Inside a robot's elbow, a small servo motor drives a hollow shaft by an endless belt. This part carries the motor. Measured from the hollow shaft's axis, the motor's axis is parallel to it and lies 25.5 mm to one side and 25.5 mm below. The motor is 42 mm square with a 22 mm pilot and M3 threads on a 44 mm circle, and its mounting face lies 17.5 mm behind the belt's plane. A cable tube 19 mm in diameter runs along the hollow shaft's axis and ends 15.5 mm behind the belt's plane, just short of the motor. The housing offers a flat shelf 20 mm from that axis, on the side away from the motor. It has two M5 threads 10 mm above the axis, 30.5 and 48.5 mm behind the belt's plane. Allow 150 N of belt pull, and at least 1.5 mm of belt adjustment each way. 1,000 a year.

A motor face square to a shelf is an angle bracket: 3 mm steel, laser cut, bent once and zinc plated.

The belt is endless, so the bracket itself must move. Two slots in the foot let it slide 3 mm either way, up and down. As the motor lies at 45° to the shaft, that changes the centre distance by 3 x 0.71 = 2.1 mm. The cable tube stays still, so the upright has a slot of 21 x 27 mm that clears it at every setting.

The pull acts 16 mm in front of the plate. Its sideways part, 106 N, bends the plate with 1.7 N m. Beside the tube's slot 32 mm of width remain at the narrowest place: 1,700 / (32 x 3² / 6) = 35 MPa, which is low for S235. Two M3 screws on the motor's diagonal hold it, and a 22.2 mm hole takes its pilot.

The model, in FreeCAD:

```python
"""Motor bracket. X is the hollow shaft's axis and points back from the belt, whose plane is x = -288.5; the motor lies toward +Y, and Z is up."""

import math
import FreeCAD as App
import Part
from FreeCAD import Vector

X, Y, Z = Vector(1, 0, 0), Vector(0, 1, 0), Vector(0, 0, 1)
CLEARANCE = {3: 3.4, 4: 4.5, 5: 5.5, 6: 6.6, 8: 9, 12: 13.5}
A4_MOTOR_PILOT, A4_MOTOR_PCD = 22, 44
BELT_PITCH = 3
A4_BELT = (57, 40, 25)  # teeth of the belt, the large pulley and the small one
LINER_D = 19
SHELF_Y, SHELF_SCREWS, BRACKET_X, BRACKET_THICK = -20, [(-258, 10), (-240, 10)], -274, 3


def belt_centres(belt):
    """The distance between the pulleys that the belt's length gives."""
    teeth = belt[0]
    large, small = (n * BELT_PITCH / (2 * math.pi) for n in belt[1:])
    centres = teeth * BELT_PITCH / 2
    for _ in range(30):
        lean = math.asin((large - small) / centres)
        centres = (teeth * BELT_PITCH - large * (math.pi + 2 * lean) - small * (math.pi - 2 * lean)) / (2 * math.cos(lean))
    return centres


def polar(r, angle, centre=(0, 0)):
    return (centre[0] + r * math.cos(math.radians(angle)), centre[1] + r * math.sin(math.radians(angle)))


A4_MOTOR_AT = polar(belt_centres(A4_BELT), -45)


def outline(corners):
    """A polygon with rounded corners (u, v, radius), as a face."""
    points = [Vector(c[0], c[1], 0) for c in corners]
    arcs = []
    for k, corner in enumerate(corners):
        tip = points[k]
        radius = corner[2] if len(corner) > 2 else 0
        a = (tip - points[k - 1]).normalize()
        b = (points[(k + 1) % len(points)] - tip).normalize()
        turn = a.getAngle(b)
        leg = radius * math.tan(turn / 2)
        middle = tip + (b - a).normalize() * (radius * (1 / math.cos(turn / 2) - 1))
        arcs.append((tip - a * leg, middle, tip + b * leg, radius))
    edges = []
    for before, (start, middle, end, radius) in zip(arcs[-1:] + arcs, arcs):
        edges.append(Part.LineSegment(before[2], start).toShape())
        if radius:
            edges.append(Part.Arc(start, middle, end).toShape())
    return Part.Face(Part.Wire(edges))


def slot(at, way, length, d, depth):
    """An upright slot, with its length between centres, extruded along an axis."""
    r = d / 2
    side = Z.cross(way) * r
    top, bottom = at + Z * (length / 2), at - Z * (length / 2)
    wire = Part.Wire([
        Part.LineSegment(bottom + side, top + side).toShape(),
        Part.Arc(top + side, top + Z * r, top - side).toShape(),
        Part.LineSegment(top - side, bottom - side).toShape(),
        Part.Arc(bottom - side, bottom - Z * r, bottom + side).toShape(),
    ])
    return Part.Face(wire).extrude(way * depth)


def angle_section(u, v, along, up, thick):
    """The section of a bent angle whose outer corner is at u, v; its inner radius is one thickness."""
    return [(u, v, 2 * thick), (u + along, v), (u + along, v + thick), (u + thick, v + thick, thick), (u + thick, v + up), (u, v + up)]


BRACKET_FOOT, BRACKET_SLOT = 42, 6
BRACKET_FACE = [(SHELF_Y, -24), (SHELF_Y + 10, -24), (3, -47, 3), (47, -47, 9), (47, 2, 3), (20, 24, 3), (SHELF_Y, 24)]
A4_MOTOR_SCREWS = [polar(A4_MOTOR_PCD / 2, angle, A4_MOTOR_AT) for angle in (45, 225)]
BRACKET_HOLES = [(A4_MOTOR_PILOT + 0.2, [A4_MOTOR_AT]), (CLEARANCE[3], A4_MOTOR_SCREWS)]
OVER = 1  # the cutters run past the sheet on both sides

angle = outline(angle_section(BRACKET_X, SHELF_Y, BRACKET_FOOT, 70, BRACKET_THICK))
bracket = angle.translated(Vector(0, 0, -50)).extrude(Vector(0, 0, 80))

face = outline(BRACKET_FACE)
face.Placement = App.Placement(Vector(BRACKET_X, 0, 0), App.Rotation(Vector(1, 1, 1), 120))  # drawn in y z
bracket = bracket.common(face.extrude(X * BRACKET_FOOT))

depth = BRACKET_THICK + 2 * OVER
cutters = []
for d, places in BRACKET_HOLES:
    for y, z in places:
        cutters.append(Part.makeCylinder(d / 2, depth, Vector(BRACKET_X - OVER, y, z), X))
for x, z in SHELF_SCREWS:  # slots to tighten the belt
    cutters.append(slot(Vector(x, SHELF_Y - OVER, z), Y, BRACKET_SLOT, CLEARANCE[5], depth))
# the cable tube is clear at each setting
cutters.append(slot(Vector(BRACKET_X - OVER, 0, 0), X, BRACKET_SLOT, LINER_D + 2, depth))

for cutter in cutters:
    bracket = bracket.cut(cutter)

result = bracket.removeSplitter()
Part.show(result)
```
